We need a replaceable tool that makes a 6 mm hole in a 2.5 mm polypropylene wall. Eight are used a year.

Distances are from the ram's flat end face, which pushes on the tool.

- A steel holder, 19.05 mm thick, lies against that face. It has a 12 mm reamed bore with a 0.5 mm lead-in, and a recess 16.5 mm wide and 5 mm deep on the ram's side.
- At the end of the stroke, the die's face is 69 mm from the ram, and the tool must enter the die by 1 mm. The die's bore is 6.2 mm.
- A rubber stripper with an 11.5 mm bore is pushed over the tool below the holder and must stay on.
- A stalled ram pushes with up to 3 kN.
- The end is reground when it wears, and the ram can be set up to 2 mm lower to make up for it.

The length follows from the stroke: 69 mm to the die plus 1 mm of entry is 70 mm. The point is 6 mm, which leaves 0.1 mm a side in the die.

It's turned from O1 tool steel, hardened and ground, so the edge lasts. At 3 kN the point carries 3,000 / 28.3 = 106 MPa. It's straight for only 12 mm, then widens over 8 mm to the shank, so the thin part stays short and stiff. The cut uses 3.5 mm of that length, so 2 mm can be ground away with room to spare.

The shank is 12.02 mm, a light press in the 12 mm bore, and it also grips the stripper. A head 16 mm wide and 5 mm high fills the recess flush. The ram therefore pushes straight on the head, and the holder keeps the punch from being pulled out. A 0.5 mm fillet under the head relieves the corner and clears the bore's lead-in.

The part in CadQuery (millimetres):

```python
"""Punch. Its cutting end is on z = 0 and the ram's end face is at z = 70, so the brief's distances run down from there."""

import cadquery as cq

POINT = 6
POINT_LENGTH = 12
SHANK = 12
PUNCH_LENGTH = 70
PUNCH_HEAD = 16
PUNCH_HEAD_HEIGHT = 5
PUNCH_FILLET = 0.5


def turned(points):
    """A body of revolution about Z from (diameter, z) corners."""
    return (
        cq.Workplane("XZ")
        .polyline([(d / 2, z) for d, z in points])
        .close()
        .revolve(360, (0, 0), (0, 1))
    )


PUNCH = [(POINT, 0), (POINT, POINT_LENGTH), (SHANK + 0.02, POINT_LENGTH + 8), (SHANK + 0.02, PUNCH_LENGTH - PUNCH_HEAD_HEIGHT),
         (PUNCH_HEAD, PUNCH_LENGTH - PUNCH_HEAD_HEIGHT), (PUNCH_HEAD, PUNCH_LENGTH)]

result = (
    turned([(0, 0), *PUNCH, (0, PUNCH_LENGTH)])
    .edges("%CIRCLE")
    .edges(cq.selectors.RadiusNthSelector(1))
    .edges(">Z")
    .fillet(PUNCH_FILLET)
)
```
